Two round guide rails, 14 mm in diameter, meet end to end, and fast rollers cross the joint. The part wanted sits inside both rails, draws them together and keeps them in line.

From the joint's plane, each rail offers the same hole: a ground seat 7.00 mm in diameter and 11 mm deep, then an M6 x 1 thread down to 23 mm.

- The rails' faces must touch before the part bottoms in either hole.
- While the joint is tightened, both rails lie in one V-block, which lines up their skins. The part must yield to that by about 0.02 mm.
- In a warm hall the beam stretches the rails, and the joint then carries up to 7.4 kN of pull.
- Rails are long but can be turned by hand. The joint is undone for shipping.
- Yearly need: 120.

A plain threaded stud would pull the rails together but leave them free to shift sideways by the thread's play. So this one has a pilot in the middle, 6.98 mm in diameter and 20 mm long, with an M6 thread at each end. Its 0.02 mm of play lets the V-block decide the final alignment.

The pilot enters each seat by 10 of its 11 mm, and the stud's 40 mm length stops 3 mm short of each thread's end. The faces therefore close first.

It is turned from bar. A 4.6 mm neck, 2 mm long, gives each thread a run-out, and it is the weakest section: 7,400 N / 16.6 mm² = 445 MPa. Mild steel would yield, so the bar is 42CrMo4, bought quenched and tempered. There is no key or flat, because the rail itself is turned onto the stud.

The part in CadQuery (millimetres):

```python
"""Rail stud."""

import cadquery as cq

BREAK = 0.5  # lead-in on bores and shafts
STUD_D, STUD_PLAY, STUD_PILOT_L, STUD_L = 7, 0.02, 20, 40  # a stud draws each joint shut while both rails lie in one V-block
STUD_THREAD = 6
STUD_NECK_D = 4.6
STUD_NECK_L = 2


def stud_profile():
    """Radius and height of one half, from its end to the pilot."""
    end, pilot, r = STUD_L / 2, STUD_PILOT_L / 2, (STUD_D - STUD_PLAY) / 2
    return [(STUD_NECK_D / 2, end), (STUD_THREAD / 2, end - (STUD_THREAD - STUD_NECK_D) / 2), (STUD_THREAD / 2, pilot + STUD_NECK_L),
            (STUD_NECK_D / 2, pilot + STUD_NECK_L), (STUD_NECK_D / 2, pilot), (r - BREAK, pilot), (r, pilot - BREAK)]


half = [(0, STUD_L / 2)] + stud_profile()
stud = (
    cq.Workplane("XZ")
    .polyline([(r, -z) for r, z in half] + half[::-1])
    .close()
    .revolve(360, (0, 0), (0, 1))
)

result = stud
```
